- One of two side plates that join an underwater arm's forearm to its elbow; this is the outer one. Quantity: 20 a year.
- Datum: the elbow pin, with x along the forearm and y toward it.
- Elbow pin: 16 mm, in a flanged bush 18 mm outside that reaches 8 mm into the plate.
- Actuator pin at (43, 25): a 10 mm end, drawn against the plate by an M6 screw.
- Forearm block: x from -10 to 16, y from 56 to 153, tapped M5 at (3, 72) and (3, 137).
- The plates stand 62 mm apart. The upper arm's plate runs 14 mm outside this one.
- The actuator pushes with 3500 N, nearer the other plate; 30% comes here, on a lever of up to 50 mm.
- Sea water; the forearm's zinc anode, with an M6 stud, needs a place.

This plate sees 1050 N on a 50 mm lever, so 52 N m have to travel from the hub up to the forearm block. A strip 26 mm wide and 8 mm thick, as wide as the block, bears that with 58 N/mm². For 6061-T6 that is light, and 8 mm also matches the bush.

The outline runs round a 36 mm radius hub, out to an 11 mm radius lobe at the actuator's pin, and up the strip. Hollow corners of 12 and 20 mm keep the strip's root free of notches. The two M5 heads sit in 9.5 mm counterbores, 5 mm deep.

The anode's M6 thread is at (3, 104), midway between those screws and close to the strip's middle line, where bending is least. The hub also has a ring groove 1.5 mm deep.

It is milled all round from plate, turned over and faced, then black anodised. The M6 thread and the floors of the two counterbores are masked for this, because anodising insulates: the zinc protects the forearm only through bare metal, from its stud to the plate and on through the M5 screws.

CAD program (build123d, mm):

```python
"""Outboard elbow cheek."""

import math
from build123d import *

PIN_SEAT_D = 10
BUSH_D = 18
CHEEK_T = 8
ELBOW_ANODE = (3, 104)
ELBOW_LEVER, ELBOW_RING_R, ELBOW_BAR, ELBOW_BLOCK_P, ELBOW_SCREWS = (43, 25), 36, (-10, 16), (56, 153), (72, 137)
CLEAR = {3: 3.4, 4: 4.5, 5: 5.5, 6: 6.6, 8: 8.5}
UP = (0, 0, 1)


def on(point, way=UP):
    """A place on a face, with its z pointing out of the face."""
    return Location(Plane(origin=point, z_dir=way))


def drill(d, depth, *places):
    with Locations(*places):
        Cylinder(d / 2, depth, align=(Align.CENTER, Align.CENTER, Align.MAX), mode=Mode.SUBTRACT)


def belt(*circles):
    """The outline that runs anticlockwise round circles (x, y, radius); it leaves those with a negative radius outside."""
    turns = [math.atan2(b[1] - a[1], b[0] - a[0]) - math.acos((a[2] - b[2]) / math.dist(a[:2], b[:2])) for a, b in zip(circles, circles[1:] + circles[:1])]
    edges = []
    for k, circle in enumerate(circles):
        point = lambda c, turn: Vector(c[0] + c[2] * math.cos(turn), c[1] + c[2] * math.sin(turn))
        if circle[2]:
            sweep = (turns[k] - turns[k - 1]) % math.copysign(math.tau, circle[2])
            edges.append(Edge.make_three_point_arc(*(point(circle, turns[k - 1] + sweep * f) for f in (0, 0.5, 1))))
        start, end = point(circle, turns[k]), point(circles[(k + 1) % len(circles)], turns[k])
        if (end - start).length > 1e-4:
            edges.append(Edge.make_line(start, end))
    return Face(Wire(edges))


side = 1

(back, front), top = ELBOW_BAR, ELBOW_BLOCK_P[1]
with BuildPart() as cheek:
    extrude(belt((0, 0, ELBOW_RING_R), (*ELBOW_LEVER, 11), (front + 12, ELBOW_LEVER[1] + 26, -12), (front - 2, top - 2, 2), (back + 10, top - 10, 10), (back - 20, 52, -20)), CHEEK_T)
    drill(BUSH_D, CHEEK_T, on((0, 0, CHEEK_T)))
    drill(PIN_SEAT_D, CHEEK_T, on((*ELBOW_LEVER, CHEEK_T)))
    screws = [on(((back + front) / 2, p, CHEEK_T)) for p in ELBOW_SCREWS]
    drill(CLEAR[5], CHEEK_T, *screws)
    drill(9.5, 5, *screws)
    with BuildSketch(Plane.XY.offset(CHEEK_T)):
        Circle(ELBOW_RING_R - 5)
        Circle(ELBOW_RING_R - 11, mode=Mode.SUBTRACT)
    extrude(amount=-1.5, mode=Mode.SUBTRACT)
    if side > 0:
        drill(6, CHEEK_T, on((*ELBOW_ANODE, CHEEK_T)))
        mirror(about=Plane.XY, mode=Mode.REPLACE)

result = cheek.part
```
